Two steel rails run side by side with their inner faces 70 mm apart, one on each side of a transformer's moving yoke. They need a tie at both ends, and the front tie is also the handle by which a fitter pulls the yoke open, with up to 100 N.

Datum: the middle between the rails. An M5 × 16 screw comes in on the axis from each side, through 5.5 mm of rail, so its tip is 24.5 mm from the middle. The axis is 12 mm from the rails' ends, and the tie should not stand out past them.

The rails lie in an alternating field with about 1.5 V per turn and must stay insulated from each other. The hand is often gloved and greasy. We need 800 a year, the same type for both ends.

Metal ties would join the rails into a shorted turn, so the bar has to insulate and still hold a thread. Ground G10 glass-laminate rod does both.

It is cut to 70 mm, the distance between the rails, so its end faces set their spacing. At 20 mm diameter it gives the fingers a grip and stays 2 mm inside the rails' ends. Strength doesn't decide it: 100 N in the middle gives 1.75 N·m, or about 2 MPa.

Each end has an M5 thread 15 mm deep. The screw uses 10.5 mm of it, two diameters, which laminate needs more than steel does. The two threads stop well short of each other, so the screws don't bridge the insulation. A 0.5 mm chamfer takes the glass edge off both ends.

CAD program (build123d, mm):

```python
"""Cross bar. Handle and tail bar. They insulate, so that the rails form no shorted turn."""

from build123d import *

UP = (0, 0, 1)
DOWN = (0, 0, -1)
FRONT = (1, 0, 0)
UNDER_PLANE = (Align.CENTER, Align.CENTER, Align.MAX)
PITCH = {3: 0.5, 4: 0.7, 5: 0.8, 6: 1, 8: 1.25, 12: 1.75}
LEG = 70
BAR_D, BAR_THREAD = 20, (5, 15)


def at(point, way=UP):
    """The place of a part whose z axis points that way."""
    return Location(Plane(point, x_dir=(0, -1, 0) if way[0] else FRONT, z_dir=way))


def tapped_hole(d, depth):
    """What drill and tap take out under z = 0."""
    with BuildPart() as hole:
        Cylinder(d / 2, depth, align=UNDER_PLANE)
        Cylinder((d - PITCH[d]) / 2, depth + 3 * PITCH[d], align=UNDER_PLANE)
    return hole.part


with BuildPart() as bar:
    Cylinder(BAR_D / 2, LEG)
    chamfer(bar.edges().filter_by(GeomType.CIRCLE), 0.5)
    with Locations(at((0, 0, LEG / 2)), at((0, 0, -LEG / 2), DOWN)):
        add(tapped_hole(*BAR_THREAD), mode=Mode.SUBTRACT)

result = bar.part
```
